- Closes each end of a vehicle frame, carries the nose and its scanner, and takes the hoisting and towing shackles. 40 a year.
- Datum: centre line x 0, floor z 0.
- Frame: side walls at x ±418.65, longitudinal webs at x ±269.4, deck underside z 326.65 outboard of x 270; belly z 25.
- Nose: M8 at x ±397, z 104 and 218.
- Scanner body 102 wide, z 112 to 212, passes through on the centre line; its plate takes M5 at x ±74, z 140 and 200.
- Aerial bracket: M5 at x 199 and 223, z 292.
- End cover: stands over the plate's top edge, x ±274, from z 333 up; it comes off for the shackles.
- Guard plate: passes under the end plate between the webs, top z 26.9.
- Nose cables with their plugs cross on the centre line near z 285.
- Shafts with 42 mm couplings are withdrawn at x ±308, z 95.4.
- Hoisting: 1,400 kg, in the worst case on two of the four shackles, near x ±249, z 305.

Hoisting is the load that matters: 1,400 kg on two shackles is 6.9 kN each. In 9.53 mm plate a 16 mm hole then sees 6,900/(16 x 9.53) = 45 MPa of bearing pressure. I raise the plate to z 333 between x ±270, which leaves 20 mm of metal above the hole and about 18 MPa of shear there. S235 is ample for a pull straight up, and it welds to walls and webs without trouble. Slings to a single hook would slant along the vehicle, bend the plate and load the shackles sideways, so the vehicle must be hoisted from a spreader frame with the slings plumb. Towing also pulls along the vehicle, but far less: unladen on its castors, with the drive wheels raised, it takes about 5% of the weight to start on a level floor, which is 1,400 x 9.81 x 0.05 = 690 N, or 0.34 kN on each of two shackles. Even if only the 20 mm above the hole carried that to the web, 20 mm away, it would bend at 340 x 20/(20 x 9.53²/6) = 22 MPa.

Everything is flat, so the laser cuts it in one go. The M8 nose screws thread straight into the plate, and the nose comes off from outside.

The scanner gets a 112 mm square window, 5 mm free at each side, so that it can be levelled. A second window, 340 x 60, lets the nose's cables and plugs through. The 50 mm holes at the shaft lines allow a shaft to be drawn out with its couplings on. Between the webs the lower edge stands at z 61. Edges are broken by 0.3 mm.

CAD program (CadQuery, mm):

```python
"""End plate."""

import cadquery as cq

SHELL_T = 6.35
WEB_T = 7.94
BULK_T = 9.53
HEAVY = 19.05
EDGE_BREAK = 0.3  # on cut edges that a hand meets, and in holes that take a finger
HALF_W, BOTTOM, DECK, END_Y = 425, 25, 333, 1886
SHELL_R, DECK_EDGE = 9.5, 270
POST_X = 348
WALL_X, UNDER_DECK, FLOOR = HALF_W - SHELL_T, DECK - SHELL_T, BOTTOM + SHELL_T
WEB_OUT = 2 * POST_X - WALL_X  # the posts stand midway between web and wall
WEB_IN = WEB_OUT - WEB_T
ARCH_Z = 61
NOSE_WINDOW = (340, 60, 272)  # width, height and level of the cable window
SHAFT_HOLE = 50
SHACKLE_AT, SHACKLE_HOLE = (249, 305), 16  # for hoisting and towing, with the noses and end covers off
AERIAL = (-211, 1797)
AERIAL_HOLES = [(-12, 292), (12, 292)]
NOSE_SCREWS = [(397, 218), (397, 104)]
SCANNER_Z = 60
SCANNER_PLATE_HOLES = [(x, z) for x in (-74, 74) for z in (140, 200)]
WORM_OFFSET = 40
BOX = 90
JACK_Z = FLOOR + HEAVY
SHAFT_Z, LINE_X = JACK_Z + BOX / 2, POST_X - WORM_OFFSET


def symmetric(half):
    return half + [(-x, z) for x, z in reversed(half)]


def window(width, height, z, r):
    return (
        cq.Workplane("XZ", origin=(0, -END_Y, z))
        .rect(width, height)
        .extrude(-BULK_T)
        .edges("|Y")
        .fillet(r)
    )


def drill(piece, points, d):
    return (
        piece.copyWorkplane(cq.Workplane("XZ", origin=(0, -END_Y, 0)))
        .pushPoints(points)
        .circle(d / 2)
        .cutBlind(-BULK_T)
    )


width, height, z = NOSE_WINDOW
piece = (
    cq.Workplane("XZ", origin=(0, -END_Y, 0))
    .polyline(symmetric([
        (WEB_IN, ARCH_Z), (WEB_IN, BOTTOM), (WALL_X, BOTTOM), (WALL_X, UNDER_DECK),
        (DECK_EDGE, UNDER_DECK), (DECK_EDGE, DECK),
    ]))
    .close()
    .extrude(-BULK_T)
    .edges("|Y and (>X or <X) and (not <Z)")
    .fillet(SHELL_R + 1)
    .cut(window(width, height, z, 15))
    .cut(window(112, 112, SCANNER_Z + 102, 5))
)
piece = drill(piece, [(-LINE_X, SHAFT_Z), (LINE_X, SHAFT_Z)], SHAFT_HOLE)  # the line shafts are drawn out through these
piece = drill(piece, symmetric([SHACKLE_AT]), SHACKLE_HOLE)
piece = piece.faces("<Y or >Y").edges().chamfer(EDGE_BREAK)

# the small holes keep their sharp edges
piece = drill(piece, symmetric(NOSE_SCREWS), 8)
piece = drill(piece, SCANNER_PLATE_HOLES + [(x - AERIAL[0], z) for x, z in AERIAL_HOLES], 5)

result = piece
```
